Under the caravan's drawbar hangs a welded steel receiver for the tug's tongue. Its outer end is still open; this part closes it.

Datum is the inner face of the plate that the tongue slides on, on the centre line; distances run from there towards the drawbar. This tongue plate is 92 wide and 4.76 thick, and the tongue slides on its outer face. A second plate, also 92 wide, lies from 3.2 to 8 and bears on the drawbar. Cheeks 6.35 thick stand along both sides, so the outside measures 104.7. All of them end in one plane, where this part goes; only a tab 25 wide runs on from the middle of the tongue plate. It should also reach past the second plate, by about 8, to catch the drawbar's edge.

When the caravan is pulled sideways, the tongue, 73 wide and kept within 2.4 of the middle by lips on the cheeks, levers on its plate with about 12 kN near one of its edges. That plate needs a prop there. Water must drain out of the box. The receiver stays on the caravan in all weathers. 1,000 a year.

This is one flat piece across the ends of the other plates, laser-cut from 4.76 mm S355, welded on, and plated with the whole receiver.

It is as wide as the receiver, 104.7, so both cheeks can be welded to it. It reaches 16 from the tongue plate's inner face, which is 8 beyond the second plate, and that lip catches the drawbar. The lip's outer corners are rounded by 4.

The edge towards the tongue plate is stepped. Over the middle 80 mm it goes right up to the level of that plate's inner face. The wall stands beyond the plate's end, so beside the tab the two meet only corner to corner, and the weld in that corner is the prop. It is a fillet with legs of 4, which stays below the face that the tongue slides on. The tongue's edges come at most 73 / 2 + 2.4 = 38.9 from the middle, so they always press above the step, which ends at 40. If the weld on one side of the tab took the whole 12 kN, its throat of 2.8 would see 12,000 / (27.5 × 2.8) = 156 MPa. A fillet weld in S355 may carry about 240.

Beside the step the edge stays 2 short of the plate. Between it and each cheek that leaves a slit 6 long, and the box drains there.

The model, in CadQuery:

```python
"""End wall. Hooks round the outside of the drawbar's member.

y = 0 is the lip's free edge and y = 16 the tongue plate's inner face, so y runs away from the drawbar; z = 0 lies on the ends of the other plates.
"""

import cadquery as cq

PLATE = 4.76  # most steel plate
THICK_PLATE = 6.35
RECEIVER_W = 92
RECEIVER_STEP = 22
END_WALL_Z, END_WALL_H = 6, 14
END_WALL_STEP_W = 80  # a step props the receiver plate's edge where the tongue levers on it; the slits beside it drain the box

RECEIVER_OUTSIDE = RECEIVER_W + 2 * THICK_PLATE

step = cq.Workplane("XY").box(
    END_WALL_STEP_W, RECEIVER_STEP - END_WALL_Z, PLATE, centered=(True, False, False)
)
wall = (
    cq.Workplane("XY")
    .box(RECEIVER_OUTSIDE, END_WALL_H, PLATE, centered=(True, False, False))
    .faces("<Y")
    .edges("|Z")
    .fillet(4)
    .union(step)
)

result = wall
```
